A gait trainer's right leg hangs from a horizontal support arm. This part joins that arm to a vertical post on the frame. Sixty are needed a year, for indoor use.

Datum: post axis and the part's lower seat; x backward, y outward, z up, in mm.

- Post: 25 diameter, with a flat along its outer side at y 11.5.
- Neighbours on the post leave z 0 to 77.
- A yoke's flat wall stands at x 25. The part must not turn on the post.
- Support arm: 20 thick, centred on y 0, ending at x −24, between z 12 and 77. It has two 9 mm holes at x −47, z 31 and 65; its screws enter from outside.
- A stumble puts 350 Nm about the x axis into the arm's joint.
- No rattle on the post.

The 350 Nm has to cross from a flat arm to a round post within 77 mm of height, so I fill the whole height and mill the part from one block of 6061-T6, then powder coat it with the bore, both ends, the back, the faces that meet the arm and the threads masked. A coat of 0.08 mm on each wall would close the bore from 25.05 to 24.89, and it would not go over the post. Between tongue and arm a coat would creep, and the screws would slacken.

A tongue 15 mm thick lies against the arm's inner face, from y −25 to −10. Both M8 screws thread through its full thickness. With 34 mm between them they see at most 350 / 0.034 = 10.3 kN. The arm's end also butts against the barrel at x −24.

The bore is 25.05, which slides over the post. An M8 set screw from outside bears on the post's flat at z 49 and takes up the play. The back is a plain flat at x 24.8: 0.2 mm from the yoke lets the part go in, and then stops it after at most 0.6° of turning, without another fastener. Within that gap only the set screw's grip holds it, so the part as drawn can still turn on the post, which it must not. Once the post is in, a shim that fills the gap must be slid in and bonded to the back.

The model, in build123d:

```python
"""Arm barrel right."""

import functools
from build123d import *

LEAD_IN = 0.4
ARM_T = 20
ARM_ROOT = 285
ROOT_BOLT_X, ROOT_BOLT_Z = 262, (964, 998)
POST_X, POST_D = 309, 25
YOKE_LOW = 889
YOKE_BACK = (334, 356)
BARREL_Z = (933, 1010)
BARREL_HALF = 25
BARREL_BACK = YOKE_BACK[0] - POST_X - 0.2  # 0.2 short of the yoke's wall, which stops the barrel from turning on the post
UP, DOWN = (0, 0, 1), (0, 0, -1)
MINUS_Y = (0, -1, 0)
STANDING = (Align.CENTER, Align.CENTER, Align.MIN)


def outline(points, plane=Plane.XY):
    """A closed outline through (u, v) or (u, v, corner radius)."""
    with BuildSketch(plane) as sketch:
        with BuildLine():
            Polyline(*[p[:2] for p in points], close=True)
        make_face()
        for u, v, radius in (p for p in points if len(p) == 3):
            fillet(sketch.vertices().sort_by_distance((u, v, 0))[0], radius)
    return sketch.sketch


def drill(d, depth, way, points, sink=0):
    """Holes from the points along a direction, with a 90 degree countersink of that diameter."""
    with Locations(*[Plane(origin=p, z_dir=way) for p in points]):
        Cylinder(d / 2, depth, align=STANDING, mode=Mode.SUBTRACT)
        if sink:
            Cone(sink / 2, d / 2, (sink - d) / 2, align=STANDING, mode=Mode.SUBTRACT)


def seat(d, depth, way, points):
    """Bores with a lead-in."""
    drill(d, depth, way, points, sink=d + 2 * LEAD_IN)


POST_SET_SCREWS = {"yoke": YOKE_LOW + 10, "barrel": 982}


@functools.cache
def make_arm_barrel_right():
    front, back, height = ARM_ROOT - POST_X, BARREL_BACK, BARREL_Z[1] - BARREL_Z[0]
    tongue = ROOT_BOLT_X - POST_X - 16
    with BuildPart() as barrel:
        extrude(outline([(tongue, -BARREL_HALF), (back, -BARREL_HALF), (back, BARREL_HALF - 6), (back - 6, BARREL_HALF), (front + 6, BARREL_HALF), (front, BARREL_HALF - 6),
                         (front, -ARM_T / 2), (tongue, -ARM_T / 2)]), amount=height, dir=UP)
        seat(POST_D + 0.05, height, DOWN, [(0, 0, height)])
        drill(8, BARREL_HALF, MINUS_Y, [(0, BARREL_HALF, POST_SET_SCREWS["barrel"] - BARREL_Z[0])])
        drill(8, BARREL_HALF, MINUS_Y, [(ROOT_BOLT_X - POST_X, 0, z - BARREL_Z[0]) for z in ROOT_BOLT_Z])
    return barrel.part


result = make_arm_barrel_right()
```
